At the entrance of a depalletizer's lifting shaft, one upright on each side holds the front end of an overhead track on which a frame of containers starts and stops. With heights from the floor, the upright stands on a 120 x 250 mm plate whose top is at 297, bolted down by M12 bolts at 70 x 200 (the longer way along the pallets' travel); two ties 100 wide and 120 high meet its rear face, centred at 590 and 2,095, and the track bolts to a pad 60 wide and 100 high on its front face, centred at 2,425. A cap of 96 x 146 mm, 4 thick, closes the upright's top and ends at 2,490. The track pushes with up to 1 kN along the travel and weighs 1.5 kN on each upright; 60 are needed a year, for a dry hall.

Stiffness along the travel matters most, since the track stops and starts at the very top. I use a rectangular tube of 100 x 150 x 3 with its deep side that way. Even without help from the ties, 1 kN at 2,128 mm above the base plate gives 2,130 N m / 63,100 mm³ = 34 MPa and a sway of 3.2 mm. The ties make it much less.

The 100 mm width equals that of the ties, so side wall meets side wall. The tube's corners are rounded to 4.5 mm, which leaves 91 mm of flat face: the ties' upright welds run in the grooves at the corners and have to fill them. The 150 mm depth leaves the base bolts' centres 25 mm outside the tube, enough for a socket.

It is S235 tube, sawn square to 2,189 mm, which carries it just past the track's pad. It has no holes: ties, pad, base plate and cap are all welded on, and the threads are in the thicker pieces.

The part in FreeCAD (millimetres):

```python
"""Post. Its lower end is at z = 0, which is 297 above the floor; y runs along the pallets' travel."""

import FreeCAD as App
import Part
from FreeCAD import Vector


class Tube:
    def __init__(self, w, h, wall, length):
        self.w, self.h, self.wall, self.length = w, h, wall, length


class Plate:
    def __init__(self, w, h, t):
        self.w, self.h, self.t = w, h, t


TUBE_RADIUS = 1.5  # outside, in wall thicknesses
BASE_TOP = 270
POST_TOP = 2490
POST_PAD = Plate(w=120, h=250, t=15)
POST_SOLE = Plate(POST_PAD.w, POST_PAD.h, 12)
FRAME_FOOT = BASE_TOP + POST_PAD.t + POST_SOLE.t
POST_CAP = Plate(w=96, h=146, t=4)
POST = Tube(w=100, h=150, wall=3, length=POST_TOP - POST_CAP.t - FRAME_FOOT)


def rounded_bar(w, h, radius, length):
    bar = Part.makeBox(w, h, length, Vector(-w / 2, -h / 2, 0))
    upright = [e for e in bar.Edges if e.BoundBox.ZLength > length / 2]
    return bar.makeFillet(radius, upright)


def make_tube(tube):
    outside = rounded_bar(tube.w, tube.h, TUBE_RADIUS * tube.wall, tube.length)
    inside = rounded_bar(tube.w - 2 * tube.wall, tube.h - 2 * tube.wall, (TUBE_RADIUS - 1) * tube.wall, tube.length)
    return outside.cut(inside)


result = make_tube(POST)
Part.show(result)
```
